Five keys work a screen's menu from a narrow steel strip. Design the piece that the finger touches, which passes each press to a switch on the circuit board behind. Positions run along the line of keys from the console's middle.

- The board lies 3 mm behind the strip, which is 1 mm thick.
- Holes in the strip: 7.6 mm at −66.5, −43.5, −20.5 and 2.5; 5.1 mm at 36, for power, which shouldn't be pressed by mistake.
- Small push switches sit on the board under each hole's centre; their tops end just under 1.9 mm above it.
- Posts 4.2 mm in diameter join board and strip at −79, −32 and 19.
- When the lid is shut, another sheet lies 4.5 mm outside the strip and must not touch the keys.
- The keys should return by themselves and need no fixing of their own.
- 2,000 a year, indoors.

One silicone moulding can be all five keys and their return springs at once. It is compression moulded, which suits a soft part with thin webs.

A mat 116.5 × 14 mm and 3 mm thick fills the space between board and strip, so it is held without screws. Two 4.4 mm holes drop over the posts at −32 and 19 and locate it; the mat ends short of the third.

Around each key the mat is hollowed from the board's side to 10 mm across, which leaves a web 0.7 mm thick. The web bends when the key is pressed and lifts it again. A pip 2.5 mm across hangs 0.4 mm below the web, with its face 1.9 mm above the board, right over the switch.

The keys are 7 mm across, the power key 4.5 mm, which gives 0.3 mm round each. They are 5.4 mm high, so they stand 1.4 mm out of the strip and leave 3.1 mm to the sheet outside when the lid is shut.

The model, in CadQuery:

```python
"""Menu keypad."""

import cadquery as cq

SEAT = {3: 4.2, 4: 7.1}
KEY_D = 7
KEY_PITCH = 23
MAT_W = 14
MAT_H = 3
MENU_X = -32
MENU_POST_XS = (-79, -32, 19)
MENU_KEYS = {MENU_X + (k - 1.5) * KEY_PITCH: KEY_D for k in range(4)} | {36: 4.5}   # x: diameter; the small one is the power key

keys = MENU_KEYS
height = 5.4
post_xs = MENU_POST_XS[1:]

first, last = min(keys), max(keys)
pad = (
    cq.Workplane("XY")
    .center((first + last) / 2, 0)
    .slot2D(last - first + MAT_W, MAT_W)
    .extrude(MAT_H)
)
for x, d in keys.items():
    key = cq.Workplane("XY", origin=(x, 0, 0))
    pad = (
        pad.union(key.circle(d / 2).extrude(height))
        .cut(key.circle(5).extrude(MAT_H - 0.7))
        .union(key.workplane(offset=1.9).circle(1.25).extrude(1))
    )
pad = pad.edges(">Z").fillet(0.8)

posts = (
    cq.Workplane("XY")
    .pushPoints([(x, 0) for x in post_xs])
    .circle((SEAT[3] + 0.2) / 2)
    .extrude(MAT_H)
)

result = pad.cut(posts)
```
